Each arm harness of a spraying drone leaves the body through a small plastic side cover, right beside the arm's hinge. This part protects the harness there and closes the opening.

Datum: the harness axis where it crosses the cover's wall.

- The cover's wall is 2 mm thick. Its opening is a slot 25.6 mm wide with a round end, open toward the body and widening slightly that way.
- The body's face is parallel to the axis, 18 mm away. The cover is screwed down onto it after the harness is in place. A foam seal 2 mm thick lies on this face, also across the slot's mouth; the cover presses it to 1.4 mm.
- Inside the cover, 18 mm is free on the side away from the body.
- The harness needs a passage of at least 20 mm.
- Outside, the harness flexes as the arm folds through 119°.
- It must shed rain and spray at 0 to 45 °C.
- No separate fasteners; 160,000 a year.

The harness has to bend without rubbing on the slot's edge, which calls for a soft sleeve. I mould it in EPDM, which stands weather and water-based chemicals.

A groove 2.6 mm wide and 25.6 mm across takes the cover's wall, so the part slides into the open slot and needs no fastener. Behind the groove is a 1.6 mm flange. Its round side is 34 mm across. Toward the body it becomes square and ends 16.6 mm from the axis, where it closes the rest of the slot.

Outside the wall, five folds bring the length to 30 mm. They are 29.6 mm across with a 22 mm bore, and about 1 mm thick measured square to the rubber, so they bend easily.

The mould has two halves round a mandrel. To strip off it, the rubber stretches by about 22%. The free end is open, so this is a splash guard and no watertight gland.

CAD program (CadQuery, mm):

```python
"""Bellows. Along z, which points out of the cover; the body lies toward -x. z = 0 is the flange's inner face.
The side cover's wall lies in the groove, z = 1.6 to 4.2, and the flange is trapped between cover and body."""

import cadquery as cq

BELLOWS_X = 18
GASKET = 1.4


def bellows_line(inset=0):
    folds = [(r - inset, 7 + 4.6 * k + z) for k in range(5) for r, z in ((12.4, 0), (14.8, 2.3))]
    return [*folds, (12.4 - inset, 30)]


bellows = (
    cq.Workplane("XZ")
    .polyline([(11, 1.6), (12.8, 1.6), (12.8, 4.2), (14.6, 4.2), (14.6, 5.4), *bellows_line(), *reversed(bellows_line(1.4))])
    .close()
    .revolve(360, (0, 0, 0), (0, 1, 0))
)

flange = (
    cq.Workplane("XY")
    .moveTo(GASKET - BELLOWS_X, 1 - BELLOWS_X)  # closes the cover's slot
    .lineTo(0, 1 - BELLOWS_X)
    .threePointArc((BELLOWS_X - 1, 0), (0, BELLOWS_X - 1))
    .lineTo(GASKET - BELLOWS_X, BELLOWS_X - 1)
    .close()
    .moveTo(0, 0)
    .circle(11)
    .extrude(1.6)
)

result = flange.union(bellows)
```
